- Seals one side of a 3 mm metal plate that lies under a clamp's switch cover. One piece lies between plate and cover, one between plate and body.
- Cover: a plastic box, 81 x 48 mm with 4 mm corners and 2 mm walls; it bows between its screws.
- Two M4 screws pass through at (-34, -5) and (34.5, 0) mm from the centre, tightened to only 0.25 N m.
- The body's side is a milled edge of several plates, with fine seams.
- Sensors and their nuts stand in the middle, near y = 0, and must stay free.
- Dust and water jets, IP65; some oil.
- 2,000 a year.

Two lightly tightened screws must squeeze a whole rim under a cover that bows, so the rubber has to be soft and the loaded area small. Each screw pulls with about 0.25 / (0.2 x 0.004) = 310 N. A band only 3 mm wide, with an ear of 6 mm radius round each screw, has about 890 mm², so between plate and body the mean pressure is near 0.7 MPa. Nitrile of 40 Shore A, 1.5 mm thick, should give about 0.3 mm under that, or 20%. The cover bears only with its 2 mm walls and an 11.8 mm foot round each screw, about 660 mm² in all, so the piece under it takes near 0.95 MPa and should give about 0.4 mm, or 27%, which a flat rubber gasket stands. A harder grade would hardly be squeezed midway between the screws. The soft rubber also fills the seams; the seal is still to be tested.

The outline follows the cover, and the middle is open for the sensors. The screw holes are 4.2 mm, close round the screws. A flat ring is cut from sheet on a steel-rule die, and nitrile stands the oil.

The model, in CadQuery:

```python
"""Switch gasket."""

import cadquery as cq

CORE_T = 10
GASKET_T = 1.5
GASKET_BAND = 3
GASKET_EAR = 6
GASKET_HOLE = 4.2
COVER_X = 95
COVER_L = 81
COVER_W = 48
COVER_R = 4
CORE_SCREW_X, TONGUE_SCREW_X = 61, 129.5
WELLS = [(CORE_SCREW_X - COVER_X, -CORE_T / 2), (TONGUE_SCREW_X - COVER_X, 0)]


def cover_outline():
    return (
        cq.Workplane("XY")
        .rect(COVER_L, COVER_W)
        .extrude(GASKET_T)
        .edges("|Z")
        .fillet(COVER_R)
    )


def gasket_opening():
    """It leaves a band under the cover's rim and an ear round each screw."""
    ears = cq.Workplane("XY").pushPoints(WELLS).circle(GASKET_EAR).extrude(GASKET_T)
    return (
        cq.Workplane("XY")
        .rect(COVER_L - 2 * GASKET_BAND, COVER_W - 2 * GASKET_BAND)
        .extrude(GASKET_T)
        .cut(ears)
        # every corner lies on one of the two short sides
        .edges("|Z and (<X or >X)")
        .fillet(GASKET_T)
    )


result = (
    cover_outline()
    .cut(gasket_opening())
    .faces(">Z")
    .workplane(origin=(0, 0, 0))
    .pushPoints(WELLS)
    .hole(GASKET_HOLE)
)
```
